A forklift's tilting fork frame hangs on a 50 mm shaft, and two of these lugs hold that shaft to the lift carriage. Each takes a pressed-in bush, 55 mm outside and 25 long, with its axis 46 mm in front of a flat steel bar that is 110 mm high and centred on the axis; a tilt arm turns right against the lug's outer side with 0.5 mm of play. With the load shifted fully to one side, a lug is pulled forwards with 14 kN and down with 10 kN while the shaft tilts a few degrees, and 200 are needed a year for indoor trucks.

The lug is a bearing eye on a short foot. I laser it from 25 mm S355, as thick as the bush is long, with the bore cut to 52 mm, and weld the foot to the bar. Only then are both lugs' bores finished in line to the 55 mm of the model: welding would pull finished bores askew, and the shaft would bind.

The two forces add up to 17 kN. On 50 x 25 mm of bush that is 14 MPa, at slow and small movements. Round the 55 mm bore at least 14.5 mm of wall remains. Pulled forwards, the two walls share 14 kN on 725 mm², or 19 MPa.

The foot is 92 mm high, which leaves room for a weld on the 110 mm bar above and below. The downward 10 kN acts 46 mm out, so the foot bends with 460 N m. With the pull this comes to about 19 MPa. The front is rounded nearly concentric with the bore.

The model, in build123d:

```python
"""Pivot lug."""

import math
from build123d import *

CUT = Mode.SUBTRACT
BRACKET_T = 25
CROSS_Y = 1172
CROSS_T = 20
TILT_Y = 1238


def run_of(corners, closed):
    """Lines and arcs through corners; a corner (u, v, r) is rounded."""
    points, ends, arcs = [Vector(*c[:2]) for c in corners], [], []
    for k, (corner, p) in enumerate(zip(corners, points)):
        if len(corner) < 3 or not corner[2]:
            ends.append((p, p))
            arcs.append([])
            continue
        a, b = (points[k - 1] - p).normalized(), (points[(k + 1) % len(points)] - p).normalized()
        half = math.radians(a.get_angle(b)) / 2
        back, middle = corner[2] / math.tan(half), corner[2] / math.sin(half) - corner[2]
        ends.append((p + a * back, p + b * back))
        arcs.append([Edge.make_three_point_arc(p + a * back, p + (a + b).normalized() * middle, p + b * back)])
    edges = []
    for k in range(len(points) - (not closed)):
        start, end = ends[k][1], ends[(k + 1) % len(points)][0]
        edges += arcs[k] + ([Edge.make_line(start, end)] if (end - start).length > 1e-6 else [])
    return edges


def outline(*corners, mode=Mode.ADD):
    add(Face(Wire(run_of(corners, True))), mode=mode)


def holes(d, *points):
    with Locations(*points):
        Circle(d / 2, mode=CUT)


with BuildPart() as lug:
    with BuildSketch(Plane.YZ):
        outline((CROSS_Y + CROSS_T - TILT_Y, -42), (42, -42, 41), (42, 42, 41), (CROSS_Y + CROSS_T - TILT_Y, 50))
        holes(55, (0, 0))
    extrude(amount=BRACKET_T)

result = lug.part
```
